We need insulation for the ceiling of a heated incubator chamber. Take x from the chamber's middle, y back from the cabinet's front frame, and z up from the ceiling's flat outer face.

- The side walls' insulation has its inner faces at x = ±230.5 mm.
- A screw tip reaches back to y = 7 at x = 208.5, z = 30.5.
- The edge of the chamber's back wall stands 4 mm proud of the ceiling from y = 480.
- A 16 mm vent tube rises at x = 0, y = 340 to z = 53. A soft sleeve, 19 mm across, comes down over it to z = 41.
- The insulated chamber slides into the cabinet from behind, under an edge at z = 68.

With the ceiling 60 K above the room, at most 8 W may pass. In a fault the ceiling can reach 85 °C. Nothing rests on the insulation. We build 2,000 incubators a year, with one ceiling each.

The 8 W limit sets the thickness. Rigid polyisocyanurate conducts about 0.025 W/m K, so 50 mm passes 0.025 x 0.461 x 0.466 / 0.05 x 60 = 6.4 W. At 40 mm it would be 8.1 W. The 50 mm board also stays 18 mm below the edge that it slides under.

The slab is 461 mm wide, to meet the side insulation on both sides without a gap. It is 466 mm long, from y = 12 to 478, which leaves 5 mm to the screw tip and 2 mm to the proud edge of the back wall.

One 24 mm square window lets the vent through. The sleeve reaches down into it, and has 2.5 mm free on each side in case tube and roof are out of line. The window's corners have 8 mm radii, so a router bit of up to 16 mm can cut them. All else is a plain outline in stock board, with no tooling to pay for.

The part in CadQuery (millimetres):

```python
"""Top insulation. The origin is the middle of its lower face, 245 mm back from the cabinet's front frame."""

import cadquery as cq

SHEET = 1
ROOM_W = 456
ROOM_D = 480
LID_Y = 320
PORT_R = 20
VENT_Y = LID_Y + PORT_R
HEATER_T = 1.5
LAGGING, LAG_D, LAG_Y, WINDOW_R = 50, ROOM_D - 14, (ROOM_D + 10) / 2, 8
LAG_W = ROOM_W + 2 * (SHEET + HEATER_T)
TOP_LAGGING = (LAG_W, LAG_D, LAGGING, (0, VENT_Y - LAG_Y, 24, 24))


def lagging(width, length, t, *windows):
    slab = cq.Workplane("XY").rect(width, length).extrude(t)
    for x, y, *size in windows:
        window = (
            cq.Workplane("XY")
            .center(x, y)
            .rect(*size)
            .extrude(t)
            .edges("|Z")
            .fillet(WINDOW_R)
        )
        slab = slab.cut(window)
    return slab


result = lagging(*TOP_LAGGING)
```
